Design the output shaft of a drone servo, with its gear. Heights are from the lower needle bearing's lower face.

Two 6 x 10 x 6 needle bearings without inner rings sit at 0 to 6 and 19.1 to 25.1. A 13-tooth pinion drives the shaft from 9.5 away: module 0.5, 25°, shifted out by 0.3 module, teeth from 6.75 to 13.65. A thrust washer, 8 x 12, has its top at 6.6; a pull must be taken on a web whose underside is at -0.9. The room's wall is 6.75 from the axis, and above 13.65 another wheel passes 3.2 from it.

A magnet carrier seats at -2.6, with a 3.47 stud 3 long. An O-ring runs at 25.7, with water above it. The horn sits above 27.0: 25-tooth spline, 5.9 across, 4 deep, M3 screw.

Peak load is 6.37 N m with 319 N sideways at 28.9. Yearly need: 1,500.

The needles run straight on the shaft, so it must be hard and round: 16MnCr5, turned, hobbed, case hardened and ground to 6 mm. Gear and shaft are one piece, which leaves no joint to work loose under 6.37 N m.

The centre distance gives 2 x 9.5/0.5 - 13 = 25 teeth. They are shifted inward to match the pinion, so the tips measure 13.2 and clear the wall by 0.15. The face is 6.8 wide and overlaps the pinion by 6.7. Root fillets of 0.4 fit inside the washer's 8 mm bore.

The spline's 25 vees are milled by indexing, to a root of 5.3. Round the M3 thread that leaves 243 MPa of shear at peak. Spline and seal land are nickel plated against water.

At the inner end, a 3.5 bore 15 deep saves weight and takes the carrier's stud. A groove beside it holds a snap ring, which passes a pull to the web through a shim.

CAD program (FreeCAD, mm):

```python
"""Output gear shaft. Origin: the inner end, which is drilled for lightness and for the magnet carrier's stud. The needles run on the shaft itself.
The origin lies at -2.6 in the brief's heights. Every H_ size is a height above the case's bottom face, 24.5 more than in the brief."""

import FreeCAD as App
import Part
from FreeCAD import Vector
from math import acos, cos, degrees, pi, radians, sin, tan

EDGE = 0.3
LEAD_IN = 0.3
M3_D, M3_PITCH = 3, 0.5
MODULE, WHEEL, PRESSURE_ANGLE, SHIFT, BACKLASH = 0.5, 25, 25, 0.3, 0.01
ROOT_ROUND = 0.35
GEAR_EDGE = 0.1
Z_AXIS = Vector(0, 0, 1)


def polar(r, angle):
    return Vector(r * cos(radians(angle)), r * sin(radians(angle)), 0)


SPLINE_D, SPLINE_ROOT_D, SPLINE_TEETH, SPLINE_L, SPLINE_EDGE, H_TIP = 5.9, 5.3, 25, 4.2, 0.4, 55.5
HORN_TAP, HORN_SINK_D = 5.5, 3.4
SHAFT_D, SHOULDER_R, H_LAND, H_OUTPUT_GEAR, H_SHAFT_END, SHAFT_BORE, SHAFT_BORE_L = 6, 0.4, 50.95, (31.15, 37.95), 21.9, 3.5, 15
NEEDLE_W = 6
H_UPPER_NEEDLE = 43.6
SHIM_T = 0.2
END_PLAY = 0.05
SNAP_RING_BORE, SNAP_RING_D, SNAP_RING_T = 5.7, 7.9, 0.7
SNAP_GROOVE_W = 0.8
NICKEL = 0.01
H_SEAL, LAND_D = H_UPPER_NEEDLE + NEEDLE_W, SHAFT_D - 2 * NICKEL
SEAT_EDGE = 0.2
H_BAY = 23.6
H_SHIM = H_BAY - END_PLAY - SHIM_T  # the shim is chosen at assembly for 0.1 of end play in all
H_SNAP = H_SHIM - SNAP_RING_T


def turned(points):
    """The piece turned about Z from a half section through (radius, z)."""
    corners = [Vector(r, 0, z) for r, z in points]
    face = Part.Face(Part.makePolygon(corners + corners[:1]))
    return face.revolve(Vector(0, 0, 0), Z_AXIS, 360)


def tap_drill_depth(pitch, depth):
    return depth + 1.6 * pitch


def tapped_hole(d, pitch, depth, sink_d):
    """A blind thread from z = 0 downward, with a 90 degree countersink and the tap drill's run-on and point."""
    core, end = (d - pitch) / 2, tap_drill_depth(pitch, depth)
    return turned([(0, 0), (sink_d / 2, 0), (d / 2, -(sink_d - d) / 2), (d / 2, -depth), (core, -depth), (core, -end),
                   (0, -end - core * tan(radians(20)))])


def wheel_tip():
    return MODULE * (WHEEL / 2 - SHIFT + 1)


def wheel_teeth():
    """The involute gear's face, with a tooth on +x."""
    alpha, pitch, tip = radians(PRESSURE_ANGLE), MODULE * WHEEL / 2, wheel_tip()
    base, root = pitch * cos(alpha), pitch - MODULE * (1.25 + SHIFT)
    neck = root + ROOT_ROUND * MODULE
    thickness = MODULE * (pi / 2 - 2 * SHIFT * tan(alpha)) - BACKLASH

    def half(r):
        roll = acos(min(1, base / r))
        return degrees(thickness / (2 * pitch) + tan(alpha) - alpha - tan(roll) + roll)

    middle = (base + tip) / 2
    edges = []
    for k in range(WHEEL):
        a = 360 * k / WHEEL
        edges += [
            Part.LineSegment(polar(neck, a - half(base)), polar(base, a - half(base))).toShape(),
            Part.Arc(polar(base, a - half(base)), polar(middle, a - half(middle)), polar(tip, a - half(tip))).toShape(),
            Part.Arc(polar(tip, a - half(tip)), polar(tip, a), polar(tip, a + half(tip))).toShape(),
            Part.Arc(polar(tip, a + half(tip)), polar(middle, a + half(middle)), polar(base, a + half(base))).toShape(),
            Part.LineSegment(polar(base, a + half(base)), polar(neck, a + half(base))).toShape(),
            Part.Arc(polar(neck, a + half(base)), polar(root, a + 180 / WHEEL), polar(neck, a + 360 / WHEEL - half(base))).toShape(),
        ]
    return Part.Face(Part.Wire(edges))


def output_profile():
    """The output shaft's outside without the gear, (radius, z) from its inner end up."""
    shaft, land, spline = SHAFT_D / 2, LAND_D / 2, SPLINE_D / 2
    points = [(shaft - LEAD_IN, H_SHAFT_END), (shaft, H_SHAFT_END + LEAD_IN), (shaft, H_SEAL),
              (land, H_SEAL), (land, H_LAND - GEAR_EDGE), (spline, H_LAND), (spline, H_TIP - SPLINE_EDGE), (spline - SPLINE_EDGE, H_TIP)]
    return [(r, h - H_SHAFT_END) for r, h in points]


def ring(bore, d, width):
    return Part.makeCylinder(d / 2, width).cut(Part.makeCylinder(bore / 2, width))


tip, vee, bore = H_TIP - H_SHAFT_END, SPLINE_D - SPLINE_ROOT_D, SHAFT_BORE / 2
under, over = (h - H_SHAFT_END for h in H_OUTPUT_GEAR)

shaft = turned([(0, 0), *output_profile(), (0, tip)])
gear = wheel_teeth().translated(Vector(0, 0, under)).extrude(Vector(0, 0, over - under))
shaft = shaft.fuse(gear).removeSplitter()
roots = [e for e in shaft.Edges if len(e.Vertexes) == 1 and under - EDGE < e.CenterOfMass.z < over + EDGE]
shaft = shaft.makeFillet(SHOULDER_R, roots)

root = SPLINE_ROOT_D / 2
groove = Part.Face(Part.makePolygon([Vector(root, 0, tip), Vector(root + vee, -vee, tip), Vector(root + vee, vee, tip), Vector(root, 0, tip)]))
groove = groove.extrude(Vector(0, 0, -SPLINE_L))
shaft = shaft.cut([groove.rotated(Vector(0, 0, 0), Z_AXIS, 360 * k / SPLINE_TEETH) for k in range(SPLINE_TEETH)])

shaft = shaft.cut(tapped_hole(M3_D, M3_PITCH, HORN_TAP, HORN_SINK_D).translated(Vector(0, 0, tip)))
shaft = shaft.cut(ring(SNAP_RING_BORE, SNAP_RING_D, SNAP_GROOVE_W).translated(Vector(0, 0, H_SNAP - H_SHAFT_END)))
shaft = shaft.cut(turned([(0, 0), (bore + SEAT_EDGE, 0), (bore, SEAT_EDGE), (bore, SHAFT_BORE_L), (0, SHAFT_BORE_L + bore * tan(radians(20)))]))

result = shaft
Part.show(result)
```
